This part carries a model servo's motor, gear pins and lower output bearing; 100,000 are needed a year. Heights z are from its upper seam, y from its centre. At y 10, the output's 5.26 mm hub bore spans z -1.45 to its thrust face at 1.95 and pushes sideways with 88 N; a 3 mm sensor shaft passes inside, from a 13 mm body below z -5.3. At y -1.05 a 1.5 mm pin ends at z -5.9, under a 15.6 mm gear resting at -3.75. At y -10.05 another ends at -1.45, under a gear resting at 0.7 with a 7 mm hollow, whose 15.2 mm wheel hangs down to -2.6. Below that, a 16 x 15 mm motor has its face at -6.7, a 5 mm boss, M1.6 screws at x ±5.5 and a 3.6 mm pinion up to -2.5, meshing with the first gear. A board lies at -21.7. Covers meet it at z 0 (40 x 20 mm) and -22.3, joined by 2 mm screws at (±7.6, ±17.6). A cable grommet enters at the +y foot; its neck is 7.2 x 4.1 mm, squeezed to 3.6 mm high.

One moulding in glass-filled nylon holds the lower end of every axis, so no joint comes between them there. A 1.2 mm deck divides it into two rooms that open up and down, with half a degree of draft for a straight-opening tool.

The motor and one pin share an axis, so a tower covers the pinion and holds the pin on its roof. Its side is open toward the first gear. The core for the tower's bore also shuts off that window.

Each pin is pressed 2.15 mm deep into a seat 0.01 mm under its size. The output runs on a hollow 5.2 mm boss. Ribs 1.2 mm thick brace it to both side walls and the end wall against the 88 N push.

A ring under the deck centres the sensor. A partition and two side ribs end at the board's height and support it. Tongues 0.5 mm thick locate both covers, and the screw channels are cored from both ends. The grommet's notch opens at the lower seam, so it needs no side core.

CAD program (build123d, mm):

```python
"""Middle case."""

from math import radians, tan
from build123d import *

CASE_W, CASE_L, CASE_R = 20, 40, 0.7  # largest at the upper seam (z 0), which is the servo's mounting plane; tilts lead first into the usual 41 x 20.5 cut-out
BOTTOM_H, MIDDLE_H = 3.2, 22.3
WALL = 1.2
GEAR_ROOM_WALL = 1.1
FOOT_WALL = 1.05
DRAFT = 0.5  # the case's upright walls lean in by this much, away from the mounting plane
SEAM_BREAK = 0.1
LIP_W = 0.5
LIP_H = 0.6
LEAD_IN, FINE_LEAD_IN, INNER_R = 0.3, 0.15, 0.4
RUNNING_PLAY = 0.03
FOOT_INSET = MIDDLE_H * tan(radians(DRAFT))
FOOT_ROOM = FOOT_INSET + FOOT_WALL
OUTPUT_Y = 10
MESHES = (
    (0.3, 20, 9, 51, 0.45, 0.05, 0.9),
    (0.3, 25, 11, 49, 0.25, 0.04, 1.9),
    (0.5, 25, 9, 27, 0.2, 0.05, 3.6),
    (0.65, 25, 9, 25, 0.2, 0.07, 5.6),
)
CENTRES = [module * (pinion + wheel) / 2 for module, _, pinion, wheel, *_ in MESHES]
FACES = [mesh[-1] for mesh in MESHES]
LONG_PIN_Y = OUTPUT_Y - CENTRES[3]
MOTOR_Y = LONG_PIN_Y - CENTRES[0]
GEAR_GAP, END_PLAY = 0.25, 0.15
DECK_Z = -4  # top of the gear deck
GEAR_1_Z = DECK_Z + GEAR_GAP
GEAR_2_Z = GEAR_1_Z + FACES[0] + GEAR_GAP
GEAR_3_Z = GEAR_2_Z + FACES[1] + GEAR_GAP
PIN_D = 1.5
PIN_PRESS, PIN_SEAT_DEPTH = 0.01, 2.15  # pressed to the floor of their seats in the middle case
PIN_BOSS_D = 3.4
LONG_PIN_BOSS_D = 4
DISH_DRAFT = 10
GATE_1_R = 2.8
GATE_WELL_D = 1.6
PIP_TRACK_DEPTH = 0.2  # the wheel of gear 1 is too thin for a deeper well, so the deck is relieved under it
SKIRT = 1  # the wheel's teeth run on below the mesh, which braces them
OUTPUT_Z = GEAR_3_Z - SKIRT
HUB_BORE_DEPTH = 3.4  # runs and stands on the deck's boss
HOOD_DRAFT = 2
SCREW_X, SCREW_Y = 7.6, 17.6
CHANNEL_D = 2.35
BOSS_R = 1.85
CORNERS = [(sx * SCREW_X, sy * SCREW_Y) for sy in (-1, 1) for sx in (-1, 1)]
MOTOR_D = 16
MOTOR_L = 15
MOTOR_BOSS_D = 5
MOTOR_BOSS_H = 1.4
MOTOR_Z = -6.7
MOTOR_SCREW_X = 5.5
MOTOR_SCREW_HOLE = 1.8
MOTOR_RECESS_D, MOTOR_RECESS_DEPTH = 3.4, 0.6  # keeps the screws' heads under gear 2
MOTOR_SEAT_D = 7.4
MOTOR_PAD_D = 4.4
TOWER_D, TOWER_BORE, TOWER_ROOF_Z, TOWER_TOP_Z = 6.3, 4.1, -2.2, 0.7
TOWER_WINDOW_R = 8.1  # about the long pin; clears the wheel of gear 1
LONG_PIN_Z, SHORT_PIN_Z = GEAR_1_Z - PIN_SEAT_DEPTH, TOWER_TOP_Z - PIN_SEAT_DEPTH
UNDER_DECK_Z = DECK_Z - WALL
POT_D = 13
POT_PLAY, POT_RING_H = 0.1, 2  # of the shaft in the body, and of the body in the ring and under the deck
DECK_BOSS_D, DECK_BOSS_BORE = 5.2, 3.4  # lower bearing of the output; this size where it enters the hub
DECK_BOSS_Z = OUTPUT_Z + HUB_BORE_DEPTH
LEDGE_X, LEDGE_Y, PARTITION_T = 7.6, 13.8, 1.3  # ribs that hold the board's edges
POST_WEB_W = 1.5
PARTITION_Y = MOTOR_Y + (MOTOR_D + PARTITION_T) / 2 + GEAR_GAP
BOARD_Z = MOTOR_Z - MOTOR_L  # the face that lies on the motor's end cap
LEAD_H = 5
GROMMET_W, GROMMET_H = 7.2, 2 * (LEAD_H - BOTTOM_H)  # neck
FLANGE_OVER = 0.9
GROMMET_NOTCH_W = GROMMET_W + 0.05


def level(z):
    return Plane.XY.offset(z)


def peg(places, d, start, end, draft=DRAFT, mode=Mode.ADD):
    """Round bosses or holes, d across at the height start, narrowing toward the height end."""
    with Locations(*[Plane((x, y, start), z_dir=(0, 0, end - start)) for x, y in places]):
        length, low = abs(end - start), (Align.CENTER, Align.CENTER, Align.MIN)
        if draft:
            Cone(d / 2, d / 2 - length * tan(radians(draft)), length, align=low, mode=mode)
        else:
            Cylinder(d / 2, length, align=low, mode=mode)


def drafted(sketch, amount, angle=DRAFT, end_r=0.0, mode=Mode.ADD):
    """An extrusion along z whose sides lean in by the angle, away from the sketch; end_r rounds its far end."""
    for face in sketch.faces():
        start = Plane(face.center(), z_dir=(0, 0, amount))
        body = Solid.extrude(face, (0, 0, amount))
        body = body.draft([f for f in body.faces() if abs(f.normal_at().Z) < 0.5], start, angle)
        add(body.fillet(end_r, body.edges().group_by(Axis.Z)[-1 if amount > 0 else 0]) if end_r else body, mode=mode)


def rim(part, z, d):
    """The round edges of about that diameter at that height."""
    return [e for e in part.edges().filter_by(GeomType.CIRCLE) if abs(e.arc_center.Z - z) < 0.01 and abs(2 * e.radius - d) < 0.25]


def socket(places, d, start, end, draft=0, lead=LEAD_IN):
    """Holes with a lead-in chamfer at their mouth."""
    peg(places, d, start, end, draft, Mode.SUBTRACT)
    peg(places, d + 2 * lead, start, start + (1.5 if end > start else -1.5) * lead, 45, Mode.SUBTRACT)


def case_outline(z, grow=0.0):
    with BuildSketch(level(z)) as outline:
        RectangleRounded(CASE_W + 2 * grow, CASE_L + 2 * grow, max(CASE_R + grow, 0.4))
    return outline.sketch


def room_outline(z, grow, boss_r=BOSS_R):
    """The inside of the case, less the four corners that carry the screws."""
    with BuildSketch(level(z)) as outline:
        Rectangle(CASE_W + 2 * grow, CASE_L + 2 * grow)
        with GridLocations(2 * (SCREW_X + boss_r), 2 * (SCREW_Y + boss_r), 2, 2):
            RectangleRounded(4 * boss_r, 4 * boss_r, boss_r, mode=Mode.SUBTRACT)
        on_wall = [v for v in outline.vertices() if abs(v.X) > CASE_W / 2 + grow - 0.01 or abs(v.Y) > CASE_L / 2 + grow - 0.01]
        fillet(on_wall, INNER_R + 0.1)
    return outline.sketch


def lip_outline(z, inset, play=0.0, cable_gap=0.0):
    """The tongues along the four walls, between the screw corners, their inner faces at that inset; with play, their rebates."""
    width, free = LIP_W + 2 * play, 2 * (BOSS_R + 1 - play)
    with BuildSketch(level(z)) as outline:
        with GridLocations(CASE_W - 2 * inset + LIP_W, 0, 2, 1):
            Rectangle(width, 2 * SCREW_Y - free)
        with GridLocations(0, CASE_L - 2 * inset + LIP_W, 1, 2):
            Rectangle(2 * SCREW_X - free, width)
        if cable_gap:
            with Locations((0, CASE_L / 2)):
                Rectangle(cable_gap, cable_gap, mode=Mode.SUBTRACT)
    return outline.sketch


output, motor, long_pin = [(0, OUTPUT_Y)], [(0, MOTOR_Y)], [(0, LONG_PIN_Y)]
motor_screws = [(side * MOTOR_SCREW_X, MOTOR_Y) for side in (-1, 1)]
with BuildPart() as case:
    drafted(case_outline(0), -MIDDLE_H)
    chamfer(case.edges().group_by(Axis.Z)[-1] + case.edges().group_by(Axis.Z)[0], SEAM_BREAK)

    # Rooms below and above the deck, and the tongues
    drafted(room_outline(-MIDDLE_H, -FOOT_ROOM), MIDDLE_H + UNDER_DECK_Z, end_r=INNER_R, mode=Mode.SUBTRACT)
    drafted(room_outline(0, -GEAR_ROOM_WALL), DECK_Z, end_r=INNER_R, mode=Mode.SUBTRACT)
    extrude(lip_outline(0, GEAR_ROOM_WALL), LIP_H)
    chamfer(case.edges().group_by(Axis.Z)[-1], FINE_LEAD_IN)
    extrude(lip_outline(-MIDDLE_H, FOOT_ROOM, cable_gap=GROMMET_W + 4 * FLANGE_OVER), -LIP_H)

    # Partition and side ribs; the board lies on their ends
    with BuildSketch(level(UNDER_DECK_Z), mode=Mode.PRIVATE) as ribs:
        with Locations((0, PARTITION_Y)):
            Rectangle(CASE_W - WALL, PARTITION_T)
        with GridLocations(2 * LEDGE_X + POST_WEB_W, 0, 2, 1):
            with Locations((0, LEDGE_Y)):
                Rectangle(POST_WEB_W, PARTITION_T)
    drafted(ribs.sketch, BOARD_Z - UNDER_DECK_Z)

    # Ring that centres the potentiometer
    peg(output, POT_D + POT_PLAY + 2 * WALL, UNDER_DECK_Z, UNDER_DECK_Z - POT_RING_H)
    socket(output, POT_D + POT_PLAY, UNDER_DECK_Z - POT_RING_H, UNDER_DECK_Z)

    # Motor seat with its pilot bore, and the pad under the long pin
    peg(motor, MOTOR_SEAT_D, UNDER_DECK_Z, MOTOR_Z, HOOD_DRAFT)
    peg(motor_screws, MOTOR_PAD_D, UNDER_DECK_Z, MOTOR_Z, HOOD_DRAFT)
    peg(long_pin, LONG_PIN_BOSS_D, UNDER_DECK_Z, MOTOR_Z, HOOD_DRAFT)
    socket(motor, MOTOR_BOSS_D + RUNNING_PLAY, MOTOR_Z, MOTOR_Z + MOTOR_BOSS_H + END_PLAY)
    peg(motor_screws, MOTOR_SCREW_HOLE, MOTOR_Z, DECK_Z, 0, Mode.SUBTRACT)
    peg(motor_screws, MOTOR_RECESS_D, DECK_Z, DECK_Z - MOTOR_RECESS_DEPTH, mode=Mode.SUBTRACT)

    # Tower over the pinion, open toward gear 1, with the press seat for the short pin
    with BuildSketch(level(DECK_Z), mode=Mode.PRIVATE) as tower:
        with Locations(*motor):
            Circle(TOWER_D / 2)
        with Locations(*long_pin):
            Circle(TOWER_WINDOW_R, mode=Mode.SUBTRACT)
    drafted(tower.sketch, TOWER_ROOF_Z + WALL - DECK_Z)
    peg(motor, PIN_BOSS_D, TOWER_ROOF_Z, TOWER_TOP_Z)
    peg(motor, TOWER_BORE, MOTOR_Z, TOWER_ROOF_Z, mode=Mode.SUBTRACT)
    socket(motor, PIN_D - PIN_PRESS, TOWER_TOP_Z, SHORT_PIN_Z, lead=FINE_LEAD_IN)

    # Thrust face under gear 1, with the press seat for the long pin
    peg(long_pin, PIN_BOSS_D, DECK_Z, GEAR_1_Z, HOOD_DRAFT)
    socket(long_pin, PIN_D - PIN_PRESS, GEAR_1_Z, LONG_PIN_Z, lead=FINE_LEAD_IN)

    # Track in the deck that clears the gate's pip under gear 1
    with BuildSketch(level(DECK_Z), mode=Mode.PRIVATE) as track:
        with Locations(*long_pin):
            Circle(GATE_1_R + GATE_WELL_D / 2)
            Circle(GATE_1_R - GATE_WELL_D / 2, mode=Mode.SUBTRACT)
    drafted(track.sketch, -PIP_TRACK_DEPTH, DISH_DRAFT, mode=Mode.SUBTRACT)

    # Braced boss that the output runs on; it has the same draft as the hub's bore
    peg(output, DECK_BOSS_D + 2 * (OUTPUT_Z - DECK_Z) * tan(radians(DRAFT)), DECK_Z, DECK_BOSS_Z)
    chamfer(rim(case, DECK_BOSS_Z, DECK_BOSS_D), LEAD_IN)
    fillet(rim(case, DECK_Z, DECK_BOSS_D), GEAR_GAP)
    with BuildSketch(level(DECK_Z), mode=Mode.PRIVATE) as brace:
        with Locations(*output):
            Rectangle(CASE_W - GEAR_ROOM_WALL, WALL)
            Rectangle(WALL, (CASE_L - GEAR_ROOM_WALL) / 2 - OUTPUT_Y, align=(Align.CENTER, Align.MIN))
    drafted(brace.sketch, OUTPUT_Z - GEAR_GAP - DECK_Z)
    socket(output, DECK_BOSS_BORE, UNDER_DECK_Z, DECK_BOSS_Z, DRAFT)

    # Screw channels, cored from both ends, and the grommet's notch
    for end in (0, -MIDDLE_H):
        peg(CORNERS, CHANNEL_D, end, -MIDDLE_H / 2, mode=Mode.SUBTRACT)
    with BuildSketch(level(-MIDDLE_H), mode=Mode.PRIVATE) as notch:
        with Locations((0, CASE_L / 2)):
            Rectangle(GROMMET_NOTCH_W, 3 * WALL)
    drafted(notch.sketch, GROMMET_H, mode=Mode.SUBTRACT)

result = case.part
```
